In a small servo this deck separates motor and gears and keeps their axes in line. Heights are from its underside, x from the case's middle. It drops into a 37.4 × 17.2 mm recess, 1.48 deep; above that its rim stands inside a seal and in the 37.8 × 17.6 opening of a cover, which presses on its edge at 3.1. A Ø17 motor hangs below at x −9.65, with a Ø6 × 1 pilot, screws at y ±6 and a pinion reaching 4.8. Two Ø2 gear pins stand in Ø3.2 × 2.3 bushes, at x −0.65 from 0.8 up and over the motor from 5.8 up. Around the latter turns a gear with a Ø8 bore, from 4.6 up. A Ø15.6 wheel on the first pin, at 3.4 to 4.2, must slide in sideways and mesh with the motor pinion. A 6 × 13 × 3.5 bearing at x 10.1 starts at 5.1 and takes 375 N sideways; a sensor's Ø3 shaft passes through it from below. The sensor has a Ø5 × 0.8 collar and is screwed on by two ears, at y ±6.75 and 3 below the underside. Two M1.6 screws pass at x 3.7, y ±7.9, and the cover's four corner bosses, of radius 1.8, at x ±17.6, y ±7.45. Grease and damp are present. Make 20,000 yearly.

So many seats on one piece suit a moulding, and PA6-GF30 gives the stiffness.

Over the motor pinion stands a hood of Ø7.2, about 0.4 mm clear of the gear that turns round it. It carries the upper pin's bush. A window in its side lets the Ø15.6 wheel in. The two mould halves shut on each other there, on a face leaning 3.5°, so no slide is needed.

The bearing is pressed by its inner ring onto a spigot of Ø6.04, hollow for the sensor shaft. 375 N acting 1.75 mm above its foot gives about 35 MPa. A flat on the side of the spigot's wider foot lets the wheel pass, and runs on up the spigot so that the mould can open.

The plate is 1.6 mm thick, but 3.1 mm round the spigot, where five ribs, 1.7 mm high, run outward to stiffen it. The motor's pilot seat is closed all round. The sprue enters from below, and its stub stays on the underside between motor and sensor.

The part in FreeCAD (millimetres):

```python
"""Gear deck. Its origin lies in its underside, in the case's middle; heights named *_Z count from the servo's base, 22 below."""

import math
import FreeCAD as App
import Part
from FreeCAD import Vector

CASE_L, CASE_W = 40.2, 20
OUTPUT_X = (CASE_L - CASE_W) / 2
DRAFT = 0.6
SLIP = 0.05  # play a side of a spigot in its seat
LEAD_IN = 0.3
TOP_SCREW_X = 3.7
TOP_SCREW_Y = 7.9
CORNER_X, CORNER_Y, CORNER_BOSS_R = 17.6, 7.45, 1.8  # long screws
INSERT_BOSS_D = 5.4
MID_WALL = 1.4
CHANNEL_D = 2.6
GLAND_INSET, GLAND_R = 1.25, 0.8  # inner wall of the case seal's gland, which the deck's rim forms
FAST_CENTRES, OUTPUT_CENTRES = 9, 10.75
FIRST = dict(module=0.3, pinion=9, wheel=51, shifts=(0.45, -0.45), backlash=0.02, coat=0.03)  # motor to A


def wheel(mesh):
    return dict(module=mesh["module"], teeth=mesh["wheel"], shift=mesh["shifts"][1], backlash=mesh["backlash"] + mesh["coat"], pressure_angle=20)


def tip_d(gear):
    return gear["module"] * (gear["teeth"] + 2 + 2 * gear["shift"])


CENTRE_X = OUTPUT_X - OUTPUT_CENTRES
MOTOR_X = CENTRE_X - FAST_CENTRES  # the second pin stands over the motor
GEAR_FLOOR_Z = 25.1
END_PLAY = 0.1
END_PLAY_B = 0.15
COLLAR_H = 0.2  # a pinion stands proud of its wheel
WHEEL_B_Z = 26.6
BELL_DEPTH = 3.85
PINION_B_Z = WHEEL_B_Z + BELL_DEPTH - COLLAR_H
LOWER_BEARING = dict(bore=6, d=13, w=3.5, inner_d=8, outer_bore=11, balls=8, ball_d=2)  # 618/6, open
LOWER_BEARING_Z = 27.1
BEARING_SPIGOT_D = 6.04
PEDESTAL_TOP_Z = LOWER_BEARING_Z + LOWER_BEARING["w"]
DECK_Z, DECK_T, RIM_T, SCREW_PAD_R, MOTOR_PAD_Z = 22, 1.6, 1.05, 1.9, 24
RIM_END_PLAY = 0.1  # more play lengthwise, where the pins place the top cover
HOOD_D, HOOD_BORE_D, HOOD_CEILING_Z, HOOD_TOP_Z, GEAR_GAP = 7.2, 4.8, 27.1, 28.2, 0.2
SHUT_OFF_ANGLE = 3.5  # lean of the hood's window, where the halves of the mould shut on each other
SPRUE_X, SPRUE_D, SPRUE_TAPER = 2.6, 3, 1.5  # the stub of the sprue hangs free between motor seat and sensor
PEDESTAL_D, PEDESTAL_BORE_D, DECK_RIB_W, DECK_RIB_ANGLE, DECK_RIB_Z = 7.8, 3.4, 2, 45, LOWER_BEARING_Z - 0.3
INSERT_L = 2.3
INSERT_SEAT_D = 3.14
HOOD_INSERT_Z = PINION_B_Z - END_PLAY_B - INSERT_L
DECK_INSERT_Z = GEAR_FLOOR_Z - INSERT_L
WHEEL_A_WAY = tip_d(wheel(FIRST)) + 2 * GEAR_GAP
MOTOR_NOSE_D = 6
MOTOR_NOSE_H = 1
MOTOR_PILOT_Z = DECK_Z + MOTOR_NOSE_H + SLIP
MOTOR_SCREW_Y = 6
POT_H = 3.8
POT_COLLAR_D = 5
POT_COLLAR_H = 0.8
POT_EAR_Y = 6.75
POT_EAR_D = 3.4
POT_EAR_T = 0.8
M16 = dict(d=1.6, pitch=0.35, clear=1.8, head_d=3.2, head_h=1.3)  # ISO 7045
TAPPING = dict(d=1.7, pilot=1.35, clear=1.9, head_d=3.2, head_h=1.41)  # thread-forming, for plastics
POT_SCREW_L = 5
CORNERS = [(i * CORNER_X, j * CORNER_Y) for i in (-1, 1) for j in (-1, 1)]
TOP_SCREWS = [(TOP_SCREW_X, j * TOP_SCREW_Y) for j in (-1, 1)]
MOTOR_SCREWS = [(MOTOR_X, j * MOTOR_SCREW_Y) for j in (-1, 1)]
POT_SCREWS = [(OUTPUT_X, j * POT_EAR_Y) for j in (-1, 1)]
PINS = [(CENTRE_X, 0), (MOTOR_X, 0)]


def levels(origin_z):
    """Heights above the base, turned into those of a piece whose origin lies at origin_z."""
    return lambda z: z - origin_z


at = levels(DECK_Z)


def rounded_box(length, width, height, radius, centre):
    """A box with rounded upright edges, standing on centre."""
    box = Part.makeBox(length, width, height, centre - Vector(length / 2, width / 2, 0))
    return box.makeFillet(radius, [e for e in box.Edges if e.BoundBox.ZLength > height / 2])


def footprint(z, height, inset, radius):
    return rounded_box(CASE_L - 2 * inset, CASE_W - 2 * inset, height, radius, Vector(0, 0, at(z)))


def discs(z, places, d, amount, taper=0.0):
    """Round pins from height z, up or down by amount; they narrow towards their far end by taper."""
    direction = Vector(0, 0, math.copysign(1, amount))
    height = abs(amount)
    pins = []
    for x, y in places:
        foot = Vector(x, y, at(z))
        if taper:
            end_r = d / 2 - height * math.tan(math.radians(taper))
            pins.append(Part.makeCone(d / 2, end_r, height, foot, direction))
        else:
            pins.append(Part.makeCylinder(d / 2, height, foot, direction))
    return pins[0] if len(pins) == 1 else Part.makeCompound(pins)


def section(points):
    """A block right across the case, from its outline as (x, z)."""
    corners = [Vector(x, -CASE_W / 2, at(z)) for x, z in points]
    return Part.Face(Part.makePolygon(corners + corners[:1])).extrude(Vector(0, CASE_W, 0))


def edges_at(shape, z):
    return [e for e in shape.Edges if abs(e.CenterOfMass.z - at(z)) < 1e-4]


def corner_blocks(z, height, grow=0.0):
    """The four corner bosses, which run out through the walls."""
    side = 4 * CORNER_BOSS_R + 2 * grow
    return Part.makeCompound([
        rounded_box(side, side, height, CORNER_BOSS_R + grow,
                    Vector(x + math.copysign(CORNER_BOSS_R, x), y + math.copysign(CORNER_BOSS_R, y), at(z)))
        for x, y in CORNERS
    ])


def hood_window(z, top_z, taper):
    """The part of the hood's plan where wheel A slides in from the side, to reach the motor pinion."""
    side_x = CENTRE_X - WHEEL_A_WAY / 2
    lean = (top_z - z) * math.tan(math.radians(taper))
    way = section([(side_x, z), (side_x + lean, top_z), (CENTRE_X, top_z), (CENTRE_X, z)])
    return discs(z, [(MOTOR_X, 0)], HOOD_D + 2 * LEAD_IN, top_z - z, taper).common(way)


def hood_cone(top_z):
    """Within this cone the window is drafted downward, outside it upward; over the ceiling it runs on as the edge of the hood's roof."""
    foot_r = MOTOR_NOSE_D / 2
    ceiling_r = foot_r - (HOOD_CEILING_Z - MOTOR_PILOT_Z) * math.tan(math.radians(SHUT_OFF_ANGLE))
    cone = Part.makeCone(foot_r, ceiling_r, HOOD_CEILING_Z - MOTOR_PILOT_Z, Vector(MOTOR_X, 0, at(MOTOR_PILOT_Z)))
    if top_z > HOOD_CEILING_Z:
        cone = cone.fuse(discs(HOOD_CEILING_Z, [(MOTOR_X, 0)], 2 * ceiling_r, top_z - HOOD_CEILING_Z, DRAFT))
    return cone


def rim_plan(z, height, inset=0.0):
    return rounded_box(CASE_L - 2 * (GLAND_INSET + RIM_END_PLAY + inset), CASE_W - 2 * (GLAND_INSET + inset), height, GLAND_R, Vector(0, 0, at(z)))


plate_z, hood_top_z = DECK_Z + DECK_T, HOOD_INSERT_Z + INSERT_L - END_PLAY
rim_h = GEAR_FLOOR_Z - plate_z

# pedestal, carries the lower bearing
pedestal = discs(LOWER_BEARING_Z, [(OUTPUT_X, 0)], PEDESTAL_D, GEAR_FLOOR_Z - LOWER_BEARING_Z, -DRAFT)
# ribs to the rim
rib_h = DECK_RIB_Z - GEAR_FLOOR_Z
rib = Part.makeBox(CASE_W, DECK_RIB_W, rib_h, Vector(OUTPUT_X, -DECK_RIB_W / 2, at(GEAR_FLOOR_Z)))
ribs = [rib.rotated(Vector(OUTPUT_X, 0, 0), Vector(0, 0, 1), i * DECK_RIB_ANGLE) for i in range(-2, 3)]
ribs = ribs[0].fuse(ribs[1:])
ribs = ribs.common(rim_plan(GEAR_FLOOR_Z, rib_h, RIM_T - LEAD_IN))
ribs = ribs.cut(corner_blocks(GEAR_FLOOR_Z, rib_h, LEAD_IN))
spigot = discs(LOWER_BEARING_Z, [(OUTPUT_X, 0)], BEARING_SPIGOT_D, LOWER_BEARING["w"])
spigot = spigot.makeChamfer(LEAD_IN, edges_at(spigot, PEDESTAL_TOP_Z))
pedestal = pedestal.fuse([ribs, spigot]).removeSplitter()
# flat that lets wheel A pass; the tooth force bears 67 deg to either side of it
flat_x = CENTRE_X + (WHEEL_A_WAY - 0.1) / 2
flat_lean = (PEDESTAL_TOP_Z - GEAR_FLOOR_Z) * math.tan(math.radians(DRAFT))
pedestal = pedestal.cut(section([
    (CENTRE_X, GEAR_FLOOR_Z),
    (CENTRE_X, PEDESTAL_TOP_Z),
    (flat_x + flat_lean, PEDESTAL_TOP_Z),
    (flat_x, GEAR_FLOOR_Z),
]))

inner_window = hood_window(MOTOR_PILOT_Z, HOOD_CEILING_Z, DRAFT).common(hood_cone(HOOD_CEILING_Z))
outer_window = hood_window(plate_z, HOOD_TOP_Z, -DRAFT).cut(hood_cone(HOOD_TOP_Z))

# plate, a spigot in the middle case
plate = footprint(DECK_Z, DECK_T, MID_WALL + 2 * SLIP, CHANNEL_D / 2)
plate = plate.makeChamfer(LEAD_IN, edges_at(plate, DECK_Z))
# rim, a spigot in the top cover
rim = rim_plan(plate_z, rim_h)
rim = rim.makeChamfer(LEAD_IN, edges_at(rim, GEAR_FLOOR_Z))
# the plate is thinned, but for the screw pads and the floor round the pedestal
thinned = rim_plan(plate_z, rim_h, RIM_T)
thinned = thinned.cut(corner_blocks(plate_z, rim_h, RIM_T + 2 * SLIP))
thinned = thinned.cut(discs(plate_z, TOP_SCREWS, 2 * SCREW_PAD_R, rim_h))
thinned = thinned.cut(Part.makeBox(CASE_L, CASE_W, rim_h, Vector(TOP_SCREW_X, -CASE_W / 2, at(plate_z))))
deck = plate.fuse(rim).cut(thinned)

for piece in (
    discs(plate_z, MOTOR_SCREWS, 2 * SCREW_PAD_R, MOTOR_PAD_Z - plate_z),
    pedestal,
    discs(GEAR_FLOOR_Z - END_PLAY, [(CENTRE_X, 0)], INSERT_BOSS_D, plate_z - GEAR_FLOOR_Z, -1),
    discs(plate_z, [(MOTOR_X, 0)], HOOD_D, HOOD_TOP_Z - plate_z, DRAFT),  # hood over the motor pinion
    discs(HOOD_TOP_Z, [(MOTOR_X, 0)], INSERT_BOSS_D, hood_top_z - HOOD_TOP_Z, 1),
    discs(DECK_Z, POT_SCREWS, POT_EAR_D, POT_EAR_T - POT_H, DRAFT),
    discs(DECK_Z, [(SPRUE_X, 0)], SPRUE_D, POT_EAR_T - POT_H, SPRUE_TAPER),  # the sprue, cut off level with the sensor's bosses
):
    deck = deck.fuse(piece)
deck = deck.removeSplitter()

deck = deck.cut(discs(DECK_Z, [(MOTOR_X, 0)], HOOD_BORE_D, HOOD_CEILING_Z - DECK_Z, DRAFT))
deck = deck.cut(discs(DECK_Z, [(MOTOR_X, 0)], MOTOR_NOSE_D + SLIP, MOTOR_PILOT_Z - DECK_Z))  # the motor's pilot, closed all round
for window in (inner_window, outer_window):
    deck = deck.cut(window)
deck = deck.cut(discs(DECK_Z, [(OUTPUT_X, 0)], POT_COLLAR_D + SLIP, POT_COLLAR_H + SLIP))
deck = deck.cut(discs(DECK_Z, [(OUTPUT_X, 0)], PEDESTAL_BORE_D, PEDESTAL_TOP_Z - DECK_Z, DRAFT))
for place, z in zip(PINS, (DECK_INSERT_Z, HOOD_INSERT_Z)):
    deck = deck.cut(discs(z, [place], INSERT_SEAT_D, INSERT_L))

# ways for the corner bosses and the screws
way_h = GEAR_FLOOR_Z - DECK_Z
deck = deck.cut(corner_blocks(DECK_Z, way_h, RIM_END_PLAY + SLIP))
deck = deck.cut(discs(DECK_Z, MOTOR_SCREWS, M16["clear"], way_h))
for x, y in TOP_SCREWS:  # slots, open to the outside
    slot = Part.makeBox(M16["clear"], 2, way_h, Vector(x - M16["clear"] / 2, min(y, y + math.copysign(2, y)), at(DECK_Z)))
    slot = slot.fuse(discs(DECK_Z, [(x, y)], M16["clear"], way_h)).removeSplitter()
    deck = deck.cut(slot)
deck = deck.cut(discs(DECK_Z + POT_EAR_T - POT_H, POT_SCREWS, TAPPING["pilot"], POT_SCREW_L - POT_EAR_T + 0.6))

result = deck.removeSplitter()
Part.show(result)
```
